A cymbal with a 12.7 mm hole must swing freely round an 8.8 mm steel post without touching it. This liner stands on a flat support 41 mm across, which is the datum. Above it come a felt, the cymbal and another felt, each felt 12 mm thick and 38 mm across with an 11 mm hole. A washer with a 9.2 mm bore closes the stack; its underside is 25 to 33 mm above the support, depending on the player's setting. The liner must stay in place when the cymbal is changed, and it wears against the hole's edge. Make 6,000 a year.

Height first: at the loosest setting the upper felt lets the cymbal rise to 33 - 12 = 21 mm, so the liner is 21 mm tall. It guards the post as long as the upper felt is not squeezed. At the tightest setting it still ends 4 mm below the washer.

The tube is 10.4 mm across at the top and has a 9 mm bore. Its 0.7 mm wall leaves the cymbal more than 2 mm of room to swing. It widens slightly toward the base, which gives draft and still passes the felt's hole.

A 36 mm disc at the foot, 1 mm thick at its rim, lies under the lower felt and is held down by it when the cymbal comes off. A low cone joins disc and tube.

Unfilled nylon is tough and slides well against a metal edge. The sleeve is moulded in two halves round a core pin and gated at the rim.

CAD program (OpenSCAD, mm):

```openscad
// Sleeve.

$fn = 96;

stem_d = 8.8;

// a 1/2 in cymbal hole swings 25 degrees on it
sleeve_d = 10.4;
sleeve_h = 21;
sleeve_base_d = 36;
sleeve_rim = 1;
sleeve_cone = 2.5;

r = sleeve_d / 2;
bore = stem_d / 2 + 0.1;

rotate_extrude()
    polygon([
        [bore + 0.19, 0],
        [sleeve_base_d / 2, 0],
        [sleeve_base_d / 2, sleeve_rim],
        [r + 0.17, sleeve_cone],
        [r, sleeve_h],
        [bore, sleeve_h],
    ]);
```
